- Shaft that takes a switch handle's 60° turn through the box's end plate to an arm inside; 10,000 operations, greased, indoors.
- Datum: the end plate's underside, z up.
- End plate: 2.28 mm thick, bore 18.2 mm. On it lie a 1.5 mm spacer and a wave washer that needs 0.75 mm of room.
- Above them, from z 4.53: a 2.28 mm lockout plate and the 3.04 mm handle. Both have 15.2 mm holes with flats 11.2 mm apart, are held by an M6 screw from above, and come off.
- Inside: a 2.28 mm arm with the same hole, upper face at z -11, joined for good.
- An interlock plate, at z -2.4 to -0.1, slides across at OFF when the door is open. Its slot, 21 mm wide, must then stop the shaft turning; otherwise a 30 mm hole surrounds the shaft.
- Torque: 150 N x 93 mm = 14 N m.
- 2,000 a year.

The arm inside is welded on, which rules out leaded free-cutting steel. I turn the pivot from S235, tap it and part it in one chucking, then mill the flats from each end. It is zinc plated with its arm.

The hub under the end plate is 26 mm round with flats 19 mm apart. In the interlock's 21 mm slot it can turn about 7° before its corners jam, so an open door blocks the switch. The hub is also wider than the bore and cannot pull through.

An 18 mm neck runs in the plate. It is 4.53 mm long, the sum of plate, spacer and washer room, so tightening the handle does not squeeze the washer flat. The upper spigot is 0.2 mm shorter than the two plates on it, so the screw clamps them onto the neck's shoulder. The lower spigot stands 2 mm proud of the arm for the weld.

The tapped spigot is weakest. Taken as a tube of 11 and 6 mm, it sees 16 x 14,000 / (π x 11³ x 0.91) = 59 MPa in shear.

The model, in CadQuery:

```python
"""Handle pivot."""

import cadquery as cq

PLATE = 2.28
HEAVY = 3.04
PLAY = 0.2
HUB_D, HUB_FLATS, HUB_LENGTH = 26, 19, 11
NECK_D, SPIGOT_D, SPIGOT_FLATS, SPACER, PIVOT_THREAD = 18, 15, 11, 1.5, 10
FRICTION_ROOM = 0.75  # for the paint and a wave washer of 0.4 strip, which never goes solid
NECK = PLATE + SPACER + FRICTION_ROOM  # the wave washer takes up the float, and keeps the handle where it is left
LOWER_SPIGOT, UPPER_SPIGOT = PLATE + 2, PLATE + HEAVY - PLAY


def double_d(d, flats):
    return cq.Sketch().circle(d / 2).rect(flats, d + 1, mode="i")


hub = cq.Workplane("XY").placeSketch(double_d(HUB_D, HUB_FLATS)).extrude(-HUB_LENGTH)
lower_spigot = (
    cq.Workplane("XY")
    .placeSketch(double_d(SPIGOT_D, SPIGOT_FLATS))
    .extrude(-HUB_LENGTH - LOWER_SPIGOT)
)
upper_spigot = (
    cq.Workplane("XY")
    .placeSketch(double_d(SPIGOT_D, SPIGOT_FLATS))
    .extrude(NECK + UPPER_SPIGOT)
)
neck = cq.Workplane("XY").circle(NECK_D / 2).extrude(NECK)

pivot = (
    hub.union(lower_spigot)
    .union(neck)
    .union(upper_spigot)
    .faces(">Z")
    .workplane(origin=(0, 0, 0))
    .hole(6, PIVOT_THREAD)  # M6
    .faces(">Z")
    .workplane(origin=(0, 0, 0))
    .hole(5, PIVOT_THREAD + 3)
)

result = pivot
```
